This column carries the rear bearing and drive of a litter drum. Datum (mm): drum axis at the column's front face; y back, z up.

- Lower half bush: 66.4 across to y = 31; flange 96 across, back at y = 19.1; 2.9 screws at radius 43, 45° each side of the bottom.
- Drum wheel: radius 107, to y = 12. Pinion: radius 31, axis z = −130, to y = 13.5.
- Motor plate: front y = 19.2; 3.5 screws (±52, −124), (±32, −172). Motor ends at y = 48.6.
- Bearing arch: joins at z = 0; 4 mm hinge pin at x = −143.
- Buckle: 34 wide, centred y = 31.3; 4 mm pin (136.5, −17); 6 mm spring at z = −41.
- Base: foot z = −253.5; 3.5 screws (±124, −126), (±120, −242); 20 mm lead hole (118, −208).
- Hall board: 40 × 34, front y = 24.5, radius 80, lower left at 120° from the top.
- Rear cover: y = 49, screws (±124, −76).

Loads: 125 N down, 215 N sideways from the teeth. Yearly: 100,000.

The column has to hold wheel, pinion and bearing in line while the drum pulls on it. A hollow ABS box with 2.5 mm walls, 49 mm deep, does this in one moulding, so one tool places both the bearing's seat and the motor's bosses.

The front has a well of radius 116, narrowing to 114 at its floor, 14.5 mm deep. It leaves 7 mm round the wheel and 2.5 mm behind it, for when the column leans under load. In its floor sits the bush's seat. A pocket of radius 35 for the pinion, as deep as the well, breaks through its lower edge. Ribs 1.8 mm thick tie the seat to the well's floor.

Motor plate, board and bush screw to bosses on the inside, which is open to the rear for the core. Half a hinge knuckle stands at the left. At the right are the buckle's pivot boss and a channel that seats its spring and stops its tail. The buckle's notch and the relief for the arch's knuckle are open to the rear and narrow towards the front, so the core forms them too and the tool needs no side slides. Outer faces have 1° of draft.

The model, in FreeCAD:

```python
"""Upright."""

import math

import FreeCAD as App
import Part
from FreeCAD import Vector

WALL = 2.5
DRAFT = 1
FINE = 0.6
CORNER = WALL / 2
BOSS, PILOT, CLEAR = 7, 2.8, 3.9  # for 3.5 thread-forming screws
SMALL_BOSS = 6
SMALL_PILOT = 2.3
FLOOR_Z = 6
CABLE_HOLE, CABLE_HOLE_D = (118, 54), 20  # passes a six-way JST XH plug
AXIS_Z = 262
PIN_GRIP = 0.03
SPRING_D = 6
SPRING_FITTED = 20
MODULE = 4
PINION_TEETH = 13
GEAR_TEETH = 52
CENTRES = MODULE * (PINION_TEETH + GEAR_TEETH) / 2
PINION_W = 13.5
SEAT_R = 33.2
BUSH_SCREW_R = 43
HALL_AT = -120
HALL_R = (72, 88)
PLATE_HOLES, PLATE_Y = [(-52, 6), (52, 6), (-32, -42), (32, -42)], 19.2
UPRIGHT_R = 142
UPRIGHT_D = 49
UPRIGHT_FOOT = FLOOR_Z + WALL - AXIS_Z
WELL_R, WELL_D, SEAT_D, POCKET_R = 116, 14.5, 38, 35
FLANGE_R, FLANGE_D = BUSH_SCREW_R + 5, WELL_D + 4.6  # the half bushes lie sunk in the well's floor
UPRIGHT_SCREWS = [(s * 124, -76) for s in (-1, 1)]
BACK_BOSS = 9
SEAT_HOLE = (-17, 4)  # height and diameter of the hole in the seat's floor
TOP_MOUNTS, PAN_MOUNTS = [(s * 124, 136) for s in (-1, 1)], [(s * 120, 20) for s in (-1, 1)]  # x, and z above the floor
ARCH_HINGE_X, ARCH_KNUCKLE, ARCH_PIN, ARCH_RIB = -143, 5.2, 4, -12
BUCKLE_AT, BUCKLE_Y, BUCKLE_W, BUCKLE_OPEN, BUCKLE_SPRING = (136.5, -17), 31.3, 34, 15, -24
BUCKLE_FACE = 5
BUCKLE_ENDS = (-33, 30)
BUCKLE_LEDGE = 138.8
HALL_HOLES = [(-15, 0), (15, 0)]
HALL_Y = 24.5
BACK = Vector(0, 1, 0)
FRONT = Vector(0, -1, 0)


def sin(a):
    return math.sin(math.radians(a))


def cos(a):
    return math.cos(math.radians(a))


def tan(a):
    return math.tan(math.radians(a))


def clock(angle, r, y=0):
    """The point at radius r from the Y axis, clockwise from the top as seen from the front."""
    return Vector(r * sin(angle), y, r * cos(angle))


def post(at, way, d, length, draft=FINE):
    """A round boss or core pin, d across at its start, that narrows along way."""
    at = Vector(*at)
    if draft:
        return Part.makeCone(d / 2, d / 2 - length * tan(draft), length, at, way)
    return Part.makeCylinder(d / 2, length, at, way)


def pilot(at, way, d, depth):
    """The drafted core pin for a thread-forming screw; d is its mean diameter."""
    return post(at, way, d + depth * tan(FINE), depth)


def rectangle(x0, x1, z0, z1, y):
    """A rectangular outline square to Y."""
    return Part.makePolygon([Vector(x0, y, z0), Vector(x1, y, z0), Vector(x1, y, z1), Vector(x0, y, z1), Vector(x0, y, z0)])


def between(first, second):
    """The drafted solid between two outlines that lie square to Y."""
    return Part.makeLoft([first, second], True, True)


def block(xs, ys, zs, way):
    """A rib, pad or pocket between the given limits that narrows along way, to the back or the front."""
    (x0, x1), (y0, y1), (z0, z1) = sorted(xs), sorted(ys), sorted(zs)
    less = (y1 - y0) * tan(FINE)
    if way.y < 0:
        y0, y1 = y1, y0
    return between(rectangle(x0, x1, z0, z1, y0), rectangle(x0 + less, x1 - less, z0 + less, z1 - less, y1))


def turned(outline, rounded=(), z=0):
    """The solid of revolution about the line along Y at height z; outline holds (radius, y), rounded the numbers of its rounded corners."""
    points = [Vector(0, y, z + r) for r, y in outline]
    edges, last = [], points[0]
    for i in range(1, len(points)):
        at = points[i]
        if i in rounded:
            u = (points[i - 1] - at).normalize()
            v = (points[(i + 1) % len(points)] - at).normalize()
            half = u.getAngle(v) / 2
            start, end = at + u * (CORNER / math.tan(half)), at + v * (CORNER / math.tan(half))
            middle = at + (u + v).normalize() * (CORNER / math.sin(half) - CORNER)
            edges.append(Part.LineSegment(last, start).toShape())
            edges.append(Part.Arc(start, middle, end).toShape())
            last = end
        else:
            edges.append(Part.LineSegment(last, at).toShape())
            last = at
    edges.append(Part.LineSegment(last, points[0]).toShape())
    return Part.Face(Part.Wire(edges)).revolve(Vector(0, 0, z), BACK, 360)


def inside_corners(shape):
    """The edges at which two faces meet in a sharp inside corner."""
    found = []
    for edge in shape.Edges:
        if edge.Length < 1e-6:
            continue
        middle = edge.valueAt((edge.FirstParameter + edge.LastParameter) / 2)
        faces = shape.ancestorsOfType(edge, Part.Face)
        one, other = [f.normalAt(*f.Surface.parameter(middle)) for f in (faces[0], faces[-1])]
        if one.getAngle(other) > math.radians(35) and shape.isInside(middle + (one - other) * 0.05, 1e-6, False):
            found.append(edge)
    return found


LEAN = UPRIGHT_D * tan(DRAFT)


def housing_outline(inset, y):
    r = UPRIGHT_R - inset
    return rectangle(-r, r, UPRIGHT_FOOT + inset, -inset, y)


def housing_form(inset):
    """Upright as a solid, with the gear's well and the bearing's seat."""
    form = between(housing_outline(inset + LEAN - inset * tan(DRAFT), inset), housing_outline(inset, UPRIGHT_D))
    if not inset:
        form = form.makeFillet(WALL, [e for e in form.Edges if abs(e.CenterOfMass.z) > 5 and e.CenterOfMass.y < UPRIGHT_D - 1])
    seat_r, flange_r = SEAT_R + inset, FLANGE_R + CORNER + inset
    well, flange, floor = (WELL_R - 2 + inset, WELL_D + inset), (flange_r, FLANGE_D + inset), (seat_r - (SEAT_D - FLANGE_D) * tan(FINE), SEAT_D + inset)
    outline = [(0, -1), (WELL_R + inset, -1), well, (flange_r + 0.3, WELL_D + inset), flange, (seat_r, FLANGE_D + inset), floor, (0, SEAT_D + inset)]
    form = form.cut(turned(outline, () if inset else (2, 4, 6))).removeSplitter()
    pocket_r, depth = POCKET_R + inset, WELL_D + inset
    outline = [(0, -1), (pocket_r, -1), (pocket_r - (depth + 1) * tan(DRAFT), depth), (0, depth)]
    return form.cut(turned(outline, () if inset else (2,), -CENTRES)).removeSplitter()


SCREW_FLOOR = UPRIGHT_D - BACK_BOSS - WALL
CORE = housing_form(1)  # trims the ribs so that they end within the walls


def buckle_notch():
    low, high = BUCKLE_AT[1] + BUCKLE_ENDS[0] - 2, 5
    return block((BUCKLE_LEDGE - 0.35, UPRIGHT_R + 5), (BUCKLE_Y - BUCKLE_W / 2 - 0.4, UPRIGHT_D), (low, high), FRONT)


def knuckle_relief():
    """Room for the other half's knuckle."""
    return post((ARCH_HINGE_X, UPRIGHT_D, 0), FRONT, 2 * ARCH_KNUCKLE + 1.2, UPRIGHT_D / 2)


def housing():
    shell = housing_form(0).cut(housing_form(WALL)).removeSplitter().Solids[0]
    shell = shell.makeFillet(CORNER, inside_corners(shell))
    adds, cuts = [], []
    for x, z in UPRIGHT_SCREWS:
        adds.append(post((x, 1, z), BACK, 12.2, SCREW_FLOOR + WALL - 1))
        cuts.append(post((x, SCREW_FLOOR, z), BACK, CLEAR, WALL, 0))
        cuts.append(post((x, 0, z), BACK, 8.2, SCREW_FLOOR))
    for a in (135, 225):  # bosses for the half bush
        adds.append(post(clock(a, BUSH_SCREW_R, FLANGE_D + 1), BACK, SMALL_BOSS + 0.2, 9.5))
        cuts.append(pilot(clock(a, BUSH_SCREW_R, FLANGE_D), BACK, SMALL_PILOT, 8.6))
    for a in (110, 180):  # ribs from the seat to the well's floor
        rib = block((-0.9, 0.9), (WELL_D + 1, SEAT_D - 8), (SEAT_R + 1, 88), BACK)
        adds.append(rib.rotated(Vector(0, 0, 0), BACK, a).common(CORE))
    z, d = SEAT_HOLE
    cuts += [buckle_notch(), knuckle_relief(), post((0, SEAT_D, z), BACK, d, WALL, 0)]
    return shell.fuse(adds).removeSplitter().cut(cuts).removeSplitter()


HALL = App.Rotation(BACK, HALL_AT)
SPRING_SEAT = BUCKLE_AT[0] + BUCKLE_FACE - SPRING_FITTED

adds, cuts = [], []
# the hinge's knuckle, with its seam turned into the wall
hinge = Vector(ARCH_HINGE_X, UPRIGHT_D / 2, 0)
adds.append(post(hinge, FRONT, 2 * ARCH_KNUCKLE, UPRIGHT_D / 2).rotated(hinge, BACK, -70))
cuts.append(post((ARCH_HINGE_X, 0, 0), BACK, ARCH_PIN - PIN_GRIP, UPRIGHT_D, 0))
adds.append(block((LEAN + 1 - UPRIGHT_R, -WELL_R + 2), (1, UPRIGHT_D - 4), (ARCH_RIB - 1, ARCH_RIB + 1), BACK).common(CORE))  # rib behind the hinge
# collar round the motor shaft; bosses for motor plate, base and Hall board
adds.append(post((0, WELL_D + 1, -CENTRES), FRONT, 19, WELL_D + 0.5 - PINION_W))
cuts.append(post((0, 0, -CENTRES), BACK, 14.5, WELL_D + WALL, 0))
for x, z in PLATE_HOLES:
    adds.append(post((x, 1, z - CENTRES), BACK, BOSS + 0.4, PLATE_Y - 1))
    cuts.append(pilot((x, PLATE_Y, z - CENTRES), FRONT, PILOT, PLATE_Y - WALL))
for x, z in TOP_MOUNTS:
    adds.append(post((x, 1, z - AXIS_Z), BACK, BOSS + 0.5, 13))
    cuts.append(pilot((x, 0, z - AXIS_Z), BACK, PILOT, 12))
for x, z in PAN_MOUNTS:
    cuts.append(post((x, 0, z - AXIS_Z), BACK, CLEAR, WALL, 0))
for x, y in HALL_HOLES:
    r = sum(HALL_R) / 2 + y
    adds.append(post(HALL.multVec(Vector(x, WELL_D + 1, r)), BACK, SMALL_BOSS + 0.2, HALL_Y - WELL_D - 1))
    cuts.append(pilot(HALL.multVec(Vector(x, HALL_Y, r)), FRONT, SMALL_PILOT, HALL_Y - WELL_D - 1.5))
cuts.append(post((CABLE_HOLE[0], 0, CABLE_HOLE[1] - AXIS_Z), BACK, CABLE_HOLE_D, WALL, 0))
# the buckle's pivot, and a channel that seats its spring and stops its tail
x, z = BUCKLE_AT
face = BUCKLE_Y - BUCKLE_W / 2 - 0.4
pivot = Vector(x, 1, z)
adds.append(post(pivot, BACK, ARCH_PIN + 4.2, face - 1).rotated(pivot, BACK, 90))  # seam in the side wall
cuts.append(post((x, face, z), FRONT, ARCH_PIN - PIN_GRIP, face, 0))
low, half = z + BUCKLE_SPRING, SPRING_D / 2 + 0.7
stop = x + (BUCKLE_FACE + (BUCKLE_SPRING - half - 2) * sin(BUCKLE_OPEN)) / cos(BUCKLE_OPEN)
adds.append(block((SPRING_SEAT - 2.4, stop + 0.15), (1, BUCKLE_Y + 5), (low - half - 2.2, low + half + 2.2), BACK))
cuts.append(block((SPRING_SEAT - 0.05, stop + 2), (WALL, BUCKLE_Y + 5), (low - half, low + half), FRONT))

result = housing().fuse(adds).removeSplitter().cut(cuts).removeSplitter()
Part.show(result)
```
